A steering fin on an underwater vehicle turns ±35° on a 12 mm stainless shaft, and this piece supports the shaft where it meets the sea, taking knocks and keeping sand away from a lip seal. It sits in a 22 mm bore whose mouth is the datum; the seal starts 6 mm inside, and a ball bearing has its middle 21 mm inside. Water force on the fin is 20 N, acting 45 mm outside the mouth. No grease can be relied on, and 48 are needed a year.

Taking moments about the ball bearing, the bush carries 20 × 66 / 18 = 73 N. Over 12 × 6 mm that is 1 MPa, light duty for a plain bearing wetted by sea water. Acetal suits it: it slides on stainless steel without grease, does not corrode and swells little.

The ring is turned from bar and parted off. It fills the 6 mm in front of the seal. The outside is 22.08 mm, a 0.08 mm press fit, so no screw or clip is needed. That fit can close the bore by almost as much, so I bore it to 12.15 mm. About 0.06 mm of play then remains on the shaft at worst. A 0.3 mm chamfer on the inner end starts it squarely in its seat.

CAD program (FreeCAD, mm):

```python
"""Fin bush."""

import FreeCAD as App
import Part
from FreeCAD import Vector

FIN_BUSH_T, FIN_BUSH_BORE, FIN_BUSH_GRIP = 6, 12.15, 0.08  # the outer bearing, which takes knocks and keeps sand from the seal
FIN_SEAL_D = 22

bore, seat = FIN_BUSH_BORE / 2, (FIN_SEAL_D + FIN_BUSH_GRIP) / 2
base = Vector(0, 0, -FIN_BUSH_T)
part = Part.makeCylinder(seat, FIN_BUSH_T, base).cut(Part.makeCylinder(bore, FIN_BUSH_T, base))
part = part.makeChamfer(0.3, [e for e in part.Edges if abs(e.CenterOfMass.z + FIN_BUSH_T) < 1e-4])

result = part
Part.show(result)
```
